This is the core of a desk microphone's barrel, 20,000 a year: it holds the capsule, joins the front tube to the pivot, grounds the metal parts and must let air reach the capsule's back through vents round 49.2 mm. Along the barrel from the pivot, its rear fits a 14 mm ribbed socket from 17 to 31.5 mm, locked at any angle by an M3 screw at 24.5 mm, and then passes a light ring of 14.1 mm bore and a lamp board of 14.2 mm bore whose front face rests at 38.2 mm; a 23 mm bore sleeve covers it from 37 to 55 mm, and the tube has an M23.5 x 0.5 thread from 55 mm and an inner shoulder at 63.7 mm. The capsule comes in a rubber sleeve 21 mm across and 8 mm long, a 2.4 mm cable arrives from the pivot and two 0.9 mm wires run from capsule to board, a band of cloth 0.5 mm thick and 8 mm wide covers the air passages, and 30 N may push sideways at 181 mm.

Everything in the barrel lines up on this piece, so it is turned in one material, 6061-T6 aluminium, and left bare, because anodising would insulate it.

The 13.94 mm rear spigot has a groove 3.2 mm wide and 12.6 mm across, where the lock screw holds at any angle. This is the most stressed section: 30 N x 156.5 mm over 186 mm³ is 25 MPa. A step to 15.6 mm seats the lamp board.

A 6 mm bore brings the cable forward. At 40.2 mm a 3 mm cross hole lets it out on one side and the capsule's wires on the other; they come through a 2.5 mm hole from the chamber.

The chamber behind the capsule is 16 mm across. Three 6 mm holes drilled right through give it six openings, under a shallow groove for the cloth. In front, a 20.5 mm bore squeezes the rubber sleeve by 0.25 mm per side against a shoulder, and the end face stops the tube.

The model, in FreeCAD:

```python
"""Capsule housing."""

import FreeCAD as App
import Part
from FreeCAD import Vector

TUBE_SEAT = 23
TUBE = 55
VENTS = dict(first=46.6, pitch=2.6, count=3, width=1, floor=1.2)
COLLAR_FLOOR = 17
COLLAR_BORE = 14
LOCK_SCREW = 24.5
LOCK_GROOVE_D = 12.6
LOCK_GROOVE_W = 3.2
TUBE_THREAD = 23.5
HOUSING_END = 63.7
MOUNT_BORE = 20.5
MOUNT_SEAT = 55.5
HOUSING_D, HOUSING_FACE, CHAMBER_D, CHAMBER_FLOOR, REAR_BORE, WIRE_HOLE = 22.75, 42.2, 16, 44.5, 6, 2.5
LAMP_SEAT = 38.2
LAMP_SEAT_D = 15.6
TAIL_HOLE_D, TAIL_HOLE, AIR_HOLE_D, AIR_HOLE = 3, 40.2, 6, VENTS["first"] + VENTS["pitch"]
CROSS_HOLES = [(TAIL_HOLE_D, TAIL_HOLE, 0), *[(AIR_HOLE_D, AIR_HOLE, angle) for angle in (30, 90, 150)]]
VENT_CLOTH = dict(inside=21.7, start=AIR_HOLE - 4, end=AIR_HOLE + 4)
HOUSING_REAR = [(COLLAR_BORE - 0.6, COLLAR_FLOOR), (COLLAR_BORE - 0.06, COLLAR_FLOOR + 0.5), (COLLAR_BORE - 0.06, LAMP_SEAT), (LAMP_SEAT_D, LAMP_SEAT),
                (LAMP_SEAT_D, HOUSING_FACE), (HOUSING_D, HOUSING_FACE), (HOUSING_D, TUBE + 0.3), (TUBE_THREAD, TUBE + 0.7)]
HOUSING_FRONT = [(TUBE_THREAD, HOUSING_END - 1.7), (TUBE_SEAT - 0.2, HOUSING_END - 1.3), (TUBE_SEAT - 0.2, HOUSING_END)]
HOUSING_INSIDE = [(MOUNT_BORE, HOUSING_END), (MOUNT_BORE, MOUNT_SEAT), (CHAMBER_D, MOUNT_SEAT), (CHAMBER_D, CHAMBER_FLOOR), (WIRE_HOLE, CHAMBER_FLOOR),
                  (WIRE_HOLE, HOUSING_FACE + 0.25), (REAR_BORE, HOUSING_FACE - 0.4), (REAR_BORE, COLLAR_FLOOR)]
HOUSING_GROOVES = [(LOCK_GROOVE_D, LOCK_SCREW - LOCK_GROOVE_W / 2, LOCK_SCREW + LOCK_GROOVE_W / 2), tuple(VENT_CLOTH.values())]


def turned(*points):
    """A round piece, from the (diameter, z) points of its half section."""
    outline = [Vector(d / 2, 0, z) for d, z in points]
    section = Part.Face(Part.makePolygon(outline + outline[:1]))
    return section.revolve(Vector(0, 0, 0), Vector(0, 0, 1), 360)


def groove(d, start, end):
    """The ring cut by a groove round a shaft, from its floor outward."""
    return turned((d, start), (d + 4, start), (d + 4, end), (d, end))


def cross_hole(d, z, angle):
    """A hole right across the housing."""
    hole = Part.makeCylinder(d / 2, 2 * HOUSING_D, Vector(-HOUSING_D, 0, z), Vector(1, 0, 0))
    return hole.rotated(Vector(0, 0, 0), Vector(0, 0, 1), angle)


housing = turned(*HOUSING_REAR, *HOUSING_FRONT, *HOUSING_INSIDE)
for sizes in HOUSING_GROOVES:
    housing = housing.cut(groove(*sizes))
for d, z, angle in CROSS_HOLES:
    housing = housing.cut(cross_hole(d, z, angle))

result = housing.removeSplitter()
Part.show(result)
```
